The lift belt of a wall printer is open, and both its ends are fixed to the carriage. A fixed clamp holds the lower end. Design the clamp for the upper end, which also tightens the belt.

- Belt: 15 mm wide, 5 mm tooth pitch. Its back runs 14.9 mm off the carriage plate.
- A toothed cap, 38 mm wide and 26 mm high, presses the belt's end onto this part with two M4 screws, 27 mm apart across the belt.
- An M4 tensioning screw runs along the belt, 6.5 mm to one side of its middle and halfway between plate and belt. It draws this part toward the fixed clamp.
- At least 12 mm of take-up.
- Once tight, the part is locked to two M4 threads in the plate, 46 mm apart across the belt. Only the belt's side is open to a key, with the cap in place.
- Belt tension: 500 N at rest, up to 750 N in a hard start.
- 200 a year.

The block has to slide under load and then stay put. It is milled from 6061 and anodised, 56 x 26 mm and 14.8 mm thick, so the belt's back lies on it without being bent aside.

Two slots through the block take the locking screws. They allow 15 mm of movement, which covers the 12 asked for. They lie 23 mm from the middle, outside the 38 mm cap. A 7 mm screw head there clears the cap by 0.5 mm, so the belt is locked from the open side with the cap on.

Two M4 threads between the slots hold the cap. Two M4 tensioning screws have 4.5 mm holes along the block, at half its thickness and 6.5 mm to each side of the belt's middle, each with 2.7 mm of metal to the nearer thread. These two holes are drilled across the others, in a jig.

In straight pull, 750 N gives a single M4 tensioning screw 750 / 8.8 = 85 MPa. But the belt pulls 6.5 mm to one side of it, and two slots side by side don't stop the block from turning. If the screw alone resists that, it sees 750 x 6.5 / 3.7 = 1300 MPa of bending. Even the 500 N of tightening, with the locking screws loose, gives 880 MPa, and a class 8.8 screw yields at 640.

So with one screw the block goes askew while the belt is tightened, and that screw is no safe hold if the locking screws slacken. That is why the block takes a second one, 6.5 mm to the other side of the belt's middle. The fixed clamp's designer is asked for a second 4.5 mm hole in line with it, as without that the second screw has nothing to pull on. Tightened in turn, the two share the pull at 43 MPa each and keep the block square. The plate and the locking screws' heads keep it from tipping, so the belt then keeps its hold even if those screws slacken.

CAD program (FreeCAD, mm):

```python
"""Tension clamp. The upper clamp. Two tensioning screws draw it toward the lower one, and two screws in its slots lock it from the open side.

The belt's back lies on z = 0 and the carriage plate at z = -14.8. The belt runs along y, with the lower clamp toward -y."""

import FreeCAD as App
import Part
from FreeCAD import Vector

REAR = Vector(0, 1, 0)
UP = Vector(0, 0, 1)
CLEAR = {3: 3.4, 4: 4.5, 5: 5.5, 6: 6.6, 8: 9, 10: 10.5}


def both(size, middle=0):
    return (middle - size, middle + size)


CLAMP = (38, 26, 14.8)
CAP_SCREWS = both(13.5)
TENSION_SCREWS = both(6.5)  # one to each side of the belt's middle, so that its pull doesn't turn the block
TENSION_W = 56
TENSION_SLOTS = both(23)
TAKE_UP = 15


def slot(x, length, width, depth):
    """A slot along y, centred on x and cut down from z = 0. Its length is between the end centres."""
    r, e = width / 2, length / 2
    a, b = Vector(x + r, -e, 0), Vector(x + r, e, 0)
    c, d = Vector(x - r, e, 0), Vector(x - r, -e, 0)
    outline = Part.Wire([
        Part.LineSegment(a, b).toShape(),
        Part.Arc(b, Vector(x, e + r, 0), c).toShape(),
        Part.LineSegment(c, d).toShape(),
        Part.Arc(d, Vector(x, -e - r, 0), a).toShape(),
    ])
    return Part.Face(outline).extrude(Vector(0, 0, -depth))


def drill(shape, d, spots, depth, out=UP):
    """Holes into the face that looks toward out."""
    return shape.cut([Part.makeCylinder(d / 2, depth, Vector(*p), out * -1) for p in spots])


_, h, t = CLAMP
clamp = Part.makeBox(TENSION_W, h, t, Vector(-TENSION_W / 2, -h / 2, -t))
corners = [e for e in clamp.Edges if abs(e.CenterOfMass.z + t / 2) < 1e-6]
clamp = clamp.makeFillet(2, corners)
clamp = clamp.cut([slot(x, TAKE_UP, CLEAR[4], t) for x in TENSION_SLOTS])
clamp = drill(clamp, 4, [(x, 0, 0) for x in CAP_SCREWS], t)
clamp = drill(clamp, CLEAR[4], [(x, h / 2, -t / 2) for x in TENSION_SCREWS], h, REAR)

result = clamp.removeSplitter()
Part.show(result)
```
